The back of our cabinet casing is one flat sheet of 1.2 mm DC01 steel, about 1,095 mm wide and 1,400 mm high. The blower can put up to 500 Pa of suction behind it, and the sheet must not pant. Two stiffeners go on its inner face, centred 180 mm either side of the middle.

Measured forward from that inner face, the exhaust filter and its tray begin at 29 mm near the top. Lower down, the chamber's rear wall is at 91 mm, and return air rises through this gap. Measured up from the casing's base, the sump's rear edge ends at 87 mm and the roof's underside is at about 1,403 mm.

The casing is coated after all its pieces are joined, and the stiffeners must not leave bare steel that air can reach. Room air at 10 to 35 °C passes over them. Quantity: 2,000 a year.

Suction bends the flat back inward, so each stiffener has to add depth without blocking the rising air. I fold a channel from 1.2 mm DC01, the panel's own material, 40 mm wide, 20 mm deep and 1,200 mm long. It stands upright, in line with the flow, and clears the exhaust filter by 9 mm.

The 40 mm web lies flat on the panel and gives a land for spot welds. The two legs point into the cabinet, so the channel stays open and powder reaches all of its inside. Turned round, it would form a closed box with bare steel within.

The pair cuts the panel's free width from about 1,095 mm to 370 mm at most. Each carries a strip about 365 mm wide: 500 Pa x 0.365 m = 183 N/m. Over the 1.32 m from sump to roof that gives 183 x 1.32² / 8 = 40 N m. On about 250 mm³ of section modulus the stress is 160 MPa, before counting the help of the panel itself.

The model, in CadQuery:

```python
"""Back stiffener, modelled lying on its web.

x runs up the cabinet, with x = 0 at 732.5 mm above the casing's base;
z runs forward, with z = 0 on the panel's inner face.
"""

import cadquery as cq

THIN = 1.2
RIB_W = 40
RIB_H = 20
BACK_RIB = 1200

inside = (
    cq.Workplane("XY", origin=(0, 0, THIN))
    .box(BACK_RIB, RIB_W - 2 * THIN, RIB_H - THIN, centered=(True, True, False))
    .edges("|X and <Z")
    .fillet(THIN)
)

result = (
    cq.Workplane("XY")
    .box(BACK_RIB, RIB_W, RIB_H, centered=(True, True, False))
    .edges("|X and <Z")
    .fillet(2 * THIN)
    .cut(inside)
)
```
